A drone's spray atomizer has a round housing, open below, with the motor hanging underneath. The floor closes the housing and carries the motor. The datum is the housing's rim, on its axis.

1. The rim is 62 mm outside and 57.6 mm inside.
2. Four 2.9 mm tapping screws come radially through the housing 6 mm above the rim, at 45, 135, 225 and 315 degrees.
3. The motor is 40 mm across, and its top face lies 20 mm below the rim. M3 screws from above enter it 14 mm either side of the axis, at 90 and 270 degrees.
4. The motor's 3 mm lead rises on the axis.
5. Motor, guard and disc weigh about 0.2 kg, run at up to 14,000 rpm and see 2 g on landing.
6. Water that gets in must run out. Chemicals and daily washing.

Quantity: 2,000 a year.

The motor sits 20 mm below the rim, so the floor becomes a cup: a spigot above, a flat bottom below. Landing puts only about 4 N on it, so stiffness against vibration matters more than strength. ASA with a 3 mm bottom is enough, and moulding gives the whole form in one shot, save the four 2.3 mm pilot holes for the housing's screws: they lie across the mould's pull and are drilled afterwards.

The spigot is 57 mm across and reaches 11 mm into the housing. Its wall is 1.9 mm, too thin to hold a tapping screw, so four upright ribs 6.2 mm wide thicken it behind the screws.

A bead 64.8 mm across meets the housing's rim. It sets the height, covers the joint and is also where the mould parts.

The bottom has a 10 mm hole for the lead and two 3.4 mm holes for the motor's screws. A 3 mm drain sits 22 mm from the axis, outside the motor's 20 mm radius, so the motor does not cover it. It does close the lead's hole from below, where about 0.2 ml of water would stand, 3 mm deep round the lead. So a groove 3 mm wide and 1.5 mm deep runs along the underside from that hole to the drain, and lets the water out past the motor's edge.

The model, in CadQuery:

```python
"""Atomizer floor. z is up, and the housing's rim lies at z = -230."""

from math import radians, tan
import cadquery as cq

CLEAR = {3: 3.4, 4: 4.5, 5: 5.5, 6: 6.6, 8: 9.0}
PILOT = {2.9: 2.3, 3.5: 2.8, 4.2: 3.3}
DRAFT = 0.7  # of mouldings
LEAN = tan(radians(DRAFT))
HOUSING_Z = -230
SPIN_MOTOR_Z = -250
HOUSING_R = 31
HOUSING_WALL = 2.2
HOUSING_SCREW_Z = HOUSING_Z + 6
HOUSING_SCREWS = (45, 135, 225, 315)
SPIN_SCREWS = [(0, y) for y in (-14, 14)]


def turned(points):
    """Revolves a profile of (radius, height) about the z axis."""
    return cq.Workplane("XZ").polyline(points).close().revolve(360, (0, 0, 0), (0, 1, 0))


FLOOR_SPIGOT, FLOOR_BEAD = HOUSING_R - HOUSING_WALL - 0.3, 32.4


def floor_outside():
    low, r = SPIN_MOTOR_Z, FLOOR_SPIGOT
    return turned([
        (0, low),
        (27, low),
        (29.6, low + 5),
        (29.9, HOUSING_Z - 3.5),
        (FLOOR_BEAD - 0.1, HOUSING_Z - 2),
        (FLOOR_BEAD, HOUSING_Z),
        (r, HOUSING_Z),
        (r - 0.12, HOUSING_Z + 10),
        (r - 0.9, HOUSING_Z + 11),
        (0, HOUSING_Z + 11),
    ])


low, r = SPIN_MOTOR_Z + 3, FLOOR_SPIGOT - 1.9
floor = floor_outside().cut(
    turned([(0, low), (r - 2.5, low), (r - 0.3, low + 3), (r, HOUSING_Z + 11), (0, HOUSING_Z + 11)])
)

# ribs for the screws
ribs = (
    cq.Workplane("XY", origin=(0, 0, low))
    .polarArray(r - 1.1, HOUSING_SCREWS[0], 360, len(HOUSING_SCREWS))
    .rect(4.2, 6.2)
    .extrude(HOUSING_Z + 10 - low, taper=0.55)
)
floor = floor.union(ribs)

# for the lead, a drain and the motor's screws
for x, y, d in [(0, 0, 10), (-22, 0, 3), *((*p, CLEAR[3]) for p in SPIN_SCREWS)]:
    floor = floor.cut(cq.Workplane("XY", origin=(x, y, SPIN_MOTOR_Z)).circle(d / 2).extrude(3))

# drains the lead's hole, which the motor closes from below
drain = (
    cq.Workplane("XY", origin=(0, 0, SPIN_MOTOR_Z))
    .center(-10.5, 0)
    .rect(21, 3)
    .extrude(1.5, taper=DRAFT)
)
floor = floor.cut(drain)

screw_hole = (
    cq.Workplane("YZ", origin=(HOUSING_R - LEAN * (HOUSING_SCREW_Z - HOUSING_Z), 0, HOUSING_SCREW_Z))
    .circle(PILOT[2.9] / 2)
    .extrude(-12)
)
for angle in HOUSING_SCREWS:
    floor = floor.cut(screw_hole.rotate((0, 0, 0), (0, 0, 1), angle))

result = floor
```
